- Ends the rod of a 50 mm hydraulic ram and grips the pin through which the ram moves a joint. Three rams on each subsea arm use it: 180 a year.
- From the pin's axis: the rod's 25 mm shoulder stands 27.5 mm away, with an M18 x 1.5 stud reaching 13 mm further in.
- The pin is 25 mm, with a flat 20 mm long and 11 mm from its axis. It must neither turn nor slide in the eye.
- The narrowest fork is 34 mm wide. Spacers at least 1.5 mm thick stand on both sides, each with a 28 mm spigot 2.3 mm long that this part holds.
- In that fork a wall stands 26.5 mm from the pin's axis, and the eye's far end swings past it.
- Push 41 kN, pull 30.5 kN.
- Bushes insulate the steel pin from its surroundings, so its zinc protection has to come from here.

Two spacers in a 34 mm fork leave 31 mm; the eye is 30 wide. The bore is 25 mm, opened to 28 for 2.5 mm at each end, where the spigots press in.

Two M6 set screws enter from one side and stand on the pin's flat, which locks it both ways. Their holes weaken that side, so it is the thickest, 11.5 mm from bore to face. About 200 mm² remain there, and half the pull makes 15.25 kN / 200 mm² = 76 MPa. The edges of the holes see several times that, so I choose grade 5 titanium.

The corners away from the rod are rounded at 16 mm. The farthest point then swings at 25.4 mm, which clears the wall at 26.5.

A threaded hole in the back takes a small zinc button for the pin. The block is milled from plate, then bored and tapped.

CAD program (build123d, mm):

```python
"""Rod eye. Two set screws lock it to its pin, which turns in the link's bushes; the anode on its back guards that pin."""

import math
from dataclasses import dataclass
from build123d import *

LEFT, RIGHT = -1, 1
SIDES = (LEFT, RIGHT)
JOINT_PIN = 25
LEAD_IN = 0.5
BUSH_WALL = 1.5
JOINT_SEAT = JOINT_PIN + 2 * BUSH_WALL
EYE_BUSH = 25
EYE_WIDTH = 30
PITCH_OF = {5: 0.8, 6: 1, 8: 1.25, 10: 1.5, 12: 1.75}
STUD_PITCH = 1.5
EYE_BASE, EYE_BACK, EYE_FRONT, EYE_SCREWS, EYE_ANODE = 27.5, -22, 24, 6.5, -17
EYE_OUTLINE = [(EYE_BACK, -EYE_BASE), (13, -EYE_BASE), (EYE_FRONT, -9, 6), (EYE_FRONT, 21, 16), (EYE_BACK, 21, 16)]  # thickest where the set screws pierce it


@dataclass(frozen=True)
class Series:
    """Cylinders of one bore: the barrel's outside and its head's, the rod, its stud and how far that stands in the eye, and the gland's flats."""
    bore: float
    barrel: float
    head: float
    rod: float
    stud: float
    engaged: float
    flats: float

    @property
    def land(self):
        """The barrel's inside diameter round its gland; the eye does not use it."""
        return self.bore + 1

    @property
    def thread(self):
        return self.bore + 4

    @property
    def hub(self):
        return self.rod + 8

    @property
    def boss(self):
        return self.head / 2 + 4

    @property
    def area(self):
        return math.pi / 4 * self.bore**2

    @property
    def annulus(self):
        return self.area - math.pi / 4 * self.rod**2


SMALL = Series(50, 60, 62, 25, 18, 13, 41)


def outline(nodes):
    """A closed sketch through corners (x, y) or (x, y, fillet radius), and round lobes."""
    centres = [Vector(*node[:2]) for node in nodes]
    if sum(a.cross(b).Z for a, b in zip(centres, centres[1:] + centres[:1])) < 0:
        return outline(nodes[::-1])
    radii = [node[2] if len(node) == 4 else 0 for node in nodes]
    ways = []
    for k in range(len(nodes)):
        span = centres[(k + 1) % len(nodes)] - centres[k]
        lean = math.asin((radii[k] - radii[(k + 1) % len(nodes)]) / span.length)
        ways.append(span.normalized().rotate(Axis.Z, math.degrees(lean)))
    bends = []
    for k, node in enumerate(nodes):
        come, go = ways[k - 1], ways[k]
        if radii[k]:
            bends.append([centres[k] + way.rotate(Axis.Z, -90) * radii[k] for way in (come, go)])
        else:
            back = node[2] * math.tan(math.radians(come.get_angle(go)) / 2) if len(node) == 3 else 0
            bends.append([centres[k] - come * back, centres[k] + go * back])
    with BuildSketch() as sketch:
        with BuildLine():
            for k, (start, end) in enumerate(bends):
                Line(bends[k - 1][1], start)
                if (end - start).length > 1e-6:
                    TangentArc(start, end, tangent=ways[k - 1])
        make_face()
    return sketch.sketch


def slab(figure, start, end, plane=Plane.XY, mode=Mode.ADD, edge=0):
    """Extrudes a sketch or an outline between two coordinates along the plane's axis; edge rounds the rim at the end."""
    axis = Vector(*map(abs, plane.z_dir))
    sketch = figure if isinstance(figure, Sketch) else outline(figure)
    solid = extrude(Pos(axis * start) * (plane * sketch), amount=abs(end - start), dir=axis * math.copysign(1, end - start), mode=Mode.PRIVATE).solid()
    if edge:
        solid = solid.fillet(edge, solid.faces().sort_by(Axis((0, 0, 0), axis * (end - start)))[-1].edges())
    add(solid, mode=mode)


def holes(mouths, way, d, depth):
    with Locations(*[Plane(mouth, z_dir=way) for mouth in mouths]):
        Cylinder(d / 2, depth, align=(Align.CENTER, Align.CENTER, Align.MIN), mode=Mode.SUBTRACT)


def lead_in(mouths, way, d):
    with Locations(*[Plane(mouth, z_dir=way) for mouth in mouths]):
        Cone(d / 2 + LEAD_IN, d / 2, LEAD_IN, align=(Align.CENTER, Align.CENTER, Align.MIN), mode=Mode.SUBTRACT)


def bored(mouths, way, d, depth, both=False):
    """Holes for pins, bushes and dowels, with a lead-in at the mouth or at both ends."""
    holes(mouths, way, d, depth)
    lead_in(mouths, way, d)
    if both:
        lead_in([Vector(mouth) + way * depth for mouth in mouths], -way, d)


def tapped(mouths, way, d, depth, pitch=None):
    """Blind threads, with the tap drill two pitches deeper."""
    pitch = pitch or PITCH_OF[d]
    holes(mouths, way, d, depth)
    holes(mouths, way, round(d - pitch + 0.01, 1), depth + 2 * pitch)


X, Y, Z = Vector(1, 0, 0), Vector(0, 1, 0), Vector(0, 0, 1)

with BuildPart() as block:
    slab(EYE_OUTLINE, -EYE_WIDTH / 2, EYE_WIDTH / 2, Plane.XZ)
    holes([(0, -EYE_WIDTH / 2, 0)], Y, JOINT_PIN, EYE_WIDTH)
    for side in SIDES:
        bored([(0, side * EYE_WIDTH / 2, 0)], Y * -side, JOINT_SEAT, (EYE_WIDTH - EYE_BUSH) / 2)  # for a spacer's spigot
    holes([(0, 0, -EYE_BASE)], Z, SMALL.stud, SMALL.engaged + 1)
    holes([(0, 0, -EYE_BASE)], Z, SMALL.stud - STUD_PITCH, EYE_BASE)
    holes([(EYE_FRONT, side * EYE_SCREWS, 0) for side in SIDES], -X, 6, EYE_FRONT)
    tapped([(EYE_BACK, 0, EYE_ANODE)], X, 6, 7.5)

result = block.part
```
